A drone's arms fold sideways by hand through 130°, each about one vertical pin. Please design that pin; 1,200 are needed a year.

Datum is the top face of the upper ear. Ear, knuckle and ear make a stack 34 mm high, all reamed to 5 mm. The knuckle is 16 mm high in the middle. Soft washers fill 1.3 mm on each side of it, and the ears take the remaining 7.7 mm at top and bottom.

At peak thrust the knuckle pulls sideways on the pin with 1.4 kN. There is no load along it beyond vibration, but it must never drop out in flight. A branch mechanic has to remove it with hand tools to change an arm. Fertiliser spray runs into the joint.

Bending, not shear, governs. With the load spread evenly, each side carries 700 N at a lever of 13.15 - 4 = 9.15 mm: 6.4 N m on a 4.97 mm pin, or about 530 MPa. Shear is only 36 MPa. Soft 304 would bend, so the pin is 420 stainless, turned, hardened and ground.

The 4.97 mm diameter leaves 0.03 mm of play in the reamed bores, so the joint turns by hand without rattling. An 8 mm head, 1.2 mm thick, rests on the upper ear. A grinding wheel cannot finish a sharp corner between shank and head; with only 0.015 mm of room per side, the radius it leaves would ride on the edge of the bore and hold the head off the ear. So the wheel runs out into a relief right under the head, 4.6 mm in diameter and 1 mm wide, where there is hardly any bending. The upper ear keeps 6.7 mm to bear on. Its load moves inward by 0.5 mm, which lowers the bending worked out above by about 3%.

Below the lower ear, 34.05 mm under the head, a groove of 3.2 mm diameter and 0.65 mm width takes a standard 0.6 mm E-clip, which comes off with a screwdriver. The groove lies outside the loaded length. Beyond it a 1.5 mm end backs the clip: 1.1 mm of full diameter, then a 0.4 mm chamfer to lead the pin in.

CAD program (build123d, mm):

```python
"""Arm pin."""

from collections import namedtuple
from build123d import *

LEAD_IN = 0.4  # chamfer at the pin's lower end
ARM_TUBE = 30
CABLE_WAY = 19
Fold = namedtuple("Fold", "length tube sleeve flange thick seat hinge knuckle pin middle washer lug lug_x lug_l screws slit_x way")
ARM_FOLD = Fold(50, ARM_TUBE, 34, 35, 10, 38, 23.5, 5, 5, 8, 1.5, 6, 39.5, 17, 2, 32, CABLE_WAY)
PIN_HEAD, CLIP_GROOVE, CLIP_T, PIN_END, PIN_PLAY = (3, 1.2), 3.2, 0.6, 1.5, 0.03  # DIN 6799 3.2
PIN_RELIEF = (0.4, 1)  # under the head, where the grinding wheel runs out: how much smaller than the bore, and its width


def pin_profile(fold):
    """Radius and z of a hinge pin, from the head down; z = 0 is the underside of the head."""
    r, grip = (fold.pin - PIN_PLAY) / 2, -fold.sleeve - 0.05
    neck, relief = (fold.pin - PIN_RELIEF[0]) / 2, -PIN_RELIEF[1]
    head, groove, end = (fold.pin + PIN_HEAD[0]) / 2, grip - CLIP_T - 0.05, grip - CLIP_T - 0.05 - PIN_END
    return [(0, PIN_HEAD[1]), (head - 0.3, PIN_HEAD[1]), (head, PIN_HEAD[1] - 0.3), (head, 0), (neck, 0), (neck, relief), (r, relief), (r, grip), (CLIP_GROOVE / 2, grip),
            (CLIP_GROOVE / 2, groove), (r, groove), (r, end + LEAD_IN), (r - LEAD_IN, end), (0, end)]


fold = ARM_FOLD

with BuildPart() as pin:
    with BuildSketch(Plane.XZ):
        Polygon(*pin_profile(fold), align=None)
    revolve(axis=Axis.Z)

result = pin.part
```
